This part closes the rear of a robot joint's motor, holds the rotor's rear bearing and carries the brake. The motor can is 84 mm outside and 73 mm in the bore, with four M3 threads on a 78.5 mm circle and a 4 mm notch for the motor's lead midway between two of them. Measured forward from the can's rear face, the 32 x 4 mm bearing lies from -0.5 to 3.5 mm with a 1 mm high wave spring (28.4 to 31.6 mm across, 40 N) behind it, the windings (53 to 70 mm across) reach back to -0.5, and a magnet ring of 38 mm bore ends at 3.

The brake's 84 mm flange bolts on at -3 mm through the same screws, centred by a spigot 27.98 mm across and 1 mm high. It runs dry at 2,500 rpm, and we need 400 a year.

Bearing, can and brake must share one axis, so this is a turned part in 6061-T6. The 32.02 mm bearing seat, the 72.98 mm spigot for the can and the 28 mm brake bore can all be cut in one clamping. The bearing has 0.02 mm of play, so the spring can push it forward.

The windings stick out behind the can. A plain disc with its 1 mm spigot would run 1.5 mm into them, so a ring-shaped well, 2.5 mm deep, is cut round the bearing's boss and leaves them 1 mm. The floor left there is 1.5 mm, which is enough because the brake's flange lies flat behind it. The boss is 36 mm across: a 2 mm wall round the bearing, and 1 mm clear of the magnet ring. A 4 mm notch lines up with the can's for the lead. Four 3.4 mm holes let the brake's screws clamp the whole stack.

The model, in FreeCAD:

```python
"""Large end shield. z points forward, and the can's rear face lies at z = -62."""

import math
import FreeCAD as App
import Part
from FreeCAD import Vector

M3_CLEAR = 3.4
EDGE = 0.4  # lead-in chamfer
SLIP = 0.02  # off a pilot's diameter
can = 84
shield_screws = 78.5
stator = (73, 50)
well = 2.5
ROTOR_BEARING = ("6705", 25, 32, 4, 27.6)
BEARING_BOSS = ROTOR_BEARING[2] + 4
SHIELD_T = 3
SHIELD_FLOOR = 1.5
SPRING_T = 1
LEAD_NOTCH = 4
BRAKE_SPIGOT = 28
SHIELD_ANGLES = range(45, 360, 90)

can_end = -62
end = can_end - SHIELD_T  # the face that carries the brake
seat = end + SHIELD_FLOOR + SPRING_T + ROTOR_BEARING[3]
pilot_top = can_end + 1
well_floor = pilot_top - well
bearing_floor = end + SHIELD_FLOOR

boss_r = BEARING_BOSS / 2
well_r = (stator[0] - 2) / 2  # the room for an end winding
pilot_r = (stator[0] - SLIP) / 2
can_r = can / 2
spigot_r = BRAKE_SPIGOT / 2
bearing_r = (ROTOR_BEARING[2] + SLIP) / 2

# (radius, z) points of the turned section
section = [
    (bearing_r + EDGE, seat),
    (boss_r - EDGE, seat),
    (boss_r, seat - EDGE),
    (boss_r, well_floor),
    (well_r, well_floor),
    (well_r, pilot_top),
    (pilot_r - EDGE, pilot_top),
    (pilot_r, pilot_top - EDGE),
    (pilot_r, can_end),
    (can_r - EDGE, can_end),
    (can_r, can_end - EDGE),
    (can_r, end + EDGE),
    (can_r - EDGE, end),
    (spigot_r + EDGE, end),
    (spigot_r, end + EDGE),
    (spigot_r, bearing_floor - EDGE),
    (spigot_r + EDGE, bearing_floor),
    (bearing_r, bearing_floor),
    (bearing_r, seat - EDGE),
]
points = [Vector(r, 0, z) for r, z in section]
profile = Part.Face(Part.makePolygon(points + points[:1]))
shield = profile.revolve(Vector(0, 0, 0), Vector(0, 0, 1), 360)

tools = []
for angle in SHIELD_ANGLES:
    a = math.radians(angle)
    place = Vector(shield_screws / 2 * math.cos(a), shield_screws / 2 * math.sin(a), end)
    tools.append(Part.makeCylinder(M3_CLEAR / 2, pilot_top - end, place))

# for the motor's lead, in line with the housing's notch
tools.append(Part.makeBox(20, LEAD_NOTCH, 2 * well, Vector(can_r - 10, -LEAD_NOTCH / 2, well_floor)))

result = shield.cut(tools).removeSplitter()
Part.show(result)
```
